Two posts hang a plate with the lower hip bearings under the torso of a walking robot. One stands in front of the hips and one behind. The datum is the floor's underside, midway between the two upright hip axes.

- Each post's centre is 24 mm to the front or rear of the datum.
- Above, it meets the floor. An M3 × 20 screw comes down through 10 mm of rail and floor.
- The plate's upper face is 58.9 mm below the floor. An M2.5 × 8 screw comes up through its 2 mm.
- With a leg servo stalled, the plate pushes each post's lower end with 27 N sideways and 27 N fore and aft at once.
- The hips sweep circles of 23 mm radius round axes 23 mm to either side.
- Servo leads are tied to the rear post.

Make two a year.

The post is a short cantilever with a screw in each end, so I saw it from 8 mm square 6061-T6 bar and tap both ends.

The two forces bend it by 27 N × 58.9 mm = 1.6 N m each way. At the top, with the M3 hole taken out, that makes 38 MPa at a corner. The joint matters more: the combined 2.25 N m tips the end over its corner, 5.7 mm from the middle, and asks the screw for about 400 N. The M3 screw has 10 mm of thread to hold that.

A bar of 8 mm leaves 2.5 mm of metal round the thread, and its nearest corner still passes the turning hips at 4.6 mm. Its flat sides also give the tied leads a place to lie.

The upper thread is 11 mm deep in a 13 mm hole and the lower one 7 in 8, so neither screw bottoms.

CAD program (CadQuery, mm):

```python
"""Upright. The origin is the middle of its lower end, on the plate; its top, at z = 58.9, meets the floor's underside."""

import cadquery as cq

HEAVY_STRIP = 2
BAR = 8
M2, M25, M3 = 2, 2.5, 3
TAP_DRILL = {M2: 1.6, M25: 2.05, M3: 2.5}
NUT_H = 2.4
SERVO_NOSE = 10  # output to the near end
PIVOT_GAP = 0.5
HUMP = 2
CREST_BOTTOM = -SERVO_NOSE - HUMP - HEAVY_STRIP
YAW_PLATE_Z = CREST_BOTTOM - NUT_H - PIVOT_GAP  # the plate's upper face, counted like TORSO_Z from the output axis of the servo in the hip; a nut and a gap part it from the strip under the hip
TORSO_Z = 42
END_THREAD = 7
END_DRILL = 8
UPRIGHT_L, UPRIGHT_THREAD, UPRIGHT_DRILL = TORSO_Z - YAW_PLATE_Z, 11, 13


def blind_thread(d, thread, drilled):
    """Tapped hole that goes down from the origin, with the drill's point."""
    core = TAP_DRILL[d] / 2
    return (
        cq.Workplane("XZ")
        .polyline([(0, 0), (0, -drilled - 0.6 * core), (core, -drilled), (core, -thread), (d / 2, -thread), (d / 2, 0)])
        .close()
        .revolve(360, (0, 0, 0), (0, 1, 0))
    )


upright = (
    cq.Workplane("XY")
    .box(BAR, BAR, UPRIGHT_L, centered=(True, True, False))
    .cut(blind_thread(M3, UPRIGHT_THREAD, UPRIGHT_DRILL).translate((0, 0, UPRIGHT_L)))
    .cut(blind_thread(M25, END_THREAD, END_DRILL).rotate((0, 0, 0), (1, 0, 0), 180))
)

result = upright
```
